- Closes the rear of a robot joint's motor, holds the rotor's rear bearing and carries the brake.
- Datum: the motor housing's rear face, on the rotor axis; "behind" is away from the motor.
- Housing: 62 mm across, bore 50.06 mm; four M2.5 threads on a 55 mm circle at 45°.
- Bearing: 24 mm outside, 5 mm wide, front face 1.5 mm ahead of the datum. It slides, pushed forward with 90 N by a wave spring 0.8 mm high behind it.
- The bearing must run within about 0.015 mm of the housing's axis.
- Brake: 44 mm across, front face 5.5 mm behind the datum; three screws M2.5 on a 37 mm circle at 0°, 120° and 240°; torque 0.6 N m.
- Four standoffs with M2.5 studs, on the housing's threads, seat 2 mm behind the datum.
- A 15 mm shaft passes through.
- Six per arm, 300 a year; weight counts.

The 0.015 mm decides the process: bearing seat and centring spigot are turned in one chucking, from 6061-T6. The spigot is 50.05 mm, 0.01 mm under its bore, and 1.5 mm long. The seat is 24 mm and 5.8 mm deep, which holds bearing and spring. A 1.2 mm floor with a 20 mm hole backs the spring and clears the shaft.

The rest is milled away where it carries nothing. A 2 mm disc, 54 mm across, stays as the web, with four lugs out to 62 mm for the standoff studs. Behind it stand a boss with 2 mm of wall round the bearing and three 8 mm ribs that seat the brake. The brake's threads go through these ribs, 5.5 mm deep. Its 0.6 N m puts only 0.6 / 0.0185 = 32 N on the three screws together. In front the spigot is hollowed to a thin ring, since only its outside locates.

The part in CadQuery (millimetres):

```python
"""End cap."""

import math
import cadquery as cq

BOND = 0.06
LEAD = 0.4
CENTRED = 0.01
SPRING_GAP = 0.8  # a wave spring as fitted
CAP_D = 62
CAP_PILOT = 50
CAP_T = 5.5
CAP_RIM = 2
POST_PCD = 55
HOUSING_WALL = 2
HOUSING_RIB = 8
JOURNAL = 15
ROTOR_BEARING = (JOURNAL, 24, 5)
BRAKE_D = 44
BRAKE_PCD = 37
CLEARANCE = {2.5: 2.9, 3: 3.4, 4: 4.5, 5: 5.5, 6: 6.6}  # ISO 273


def ribbed(r, count, first=0):
    """A disc with evenly spaced ribs, the first at this angle."""
    body = cq.Workplane("XY").cylinder(2 * CAP_T, r)
    rib = cq.Workplane("XY").box(CAP_D, HOUSING_RIB, 2 * CAP_T, centered=(False, True, True))
    for k in range(count):
        body = body.union(rib.rotate((0, 0, 0), (0, 0, 1), 360 * k / count))
    return (
        body.edges("|Z")
        .filter(lambda e: math.hypot(e.Center().x, e.Center().y) < r + 1)
        .fillet(3.5)
        .rotate((0, 0, 0), (0, 0, 1), first)
    )


def make_end_cap():
    """Four lugs for the standoffs, and three ribs that seat the brake."""
    boss = ROTOR_BEARING[1] / 2 + HOUSING_WALL
    floor = 1.5 - ROTOR_BEARING[2] - SPRING_GAP

    # Zero on the housing's rear face
    plate = (
        cq.Workplane("XY")
        .circle(CAP_D / 2)
        .extrude(-CAP_RIM)
        .edges("%CIRCLE")
        .chamfer(LEAD)
        .intersect(ribbed(CAP_PILOT / 2 + HOUSING_WALL, 4, 45))
    )
    seat = (
        cq.Workplane("XY", origin=(0, 0, -CAP_RIM))
        .circle(BRAKE_D / 2)
        .extrude(CAP_RIM - CAP_T)
        .faces("<Z")
        .edges()
        .chamfer(LEAD)
        .intersect(ribbed(boss, 3))
    )
    pilot = (
        cq.Workplane("XY")
        .circle((CAP_PILOT + BOND - CENTRED) / 2)
        .circle(ROTOR_BEARING[1] / 2)
        .extrude(1.5)
        .faces(">Z")
        .edges()
        .chamfer(LEAD)
    )
    groove = cq.Workplane("XY").circle(CAP_PILOT / 2 - 1.5).circle(boss).extrude(1.5)

    return (
        plate.union(seat)
        .union(pilot)
        .cut(groove)
        # bearing seat
        .pushPoints([(0, 0)])
        .cboreHole(20, ROTOR_BEARING[1], -floor)
        # posts
        .polarArray(POST_PCD / 2, 45, 360, 4)
        .hole(CLEARANCE[2.5])
        # brake
        .polarArray(BRAKE_PCD / 2, 0, 360, 3)
        .hole(2.5)
    )


result = make_end_cap()
```
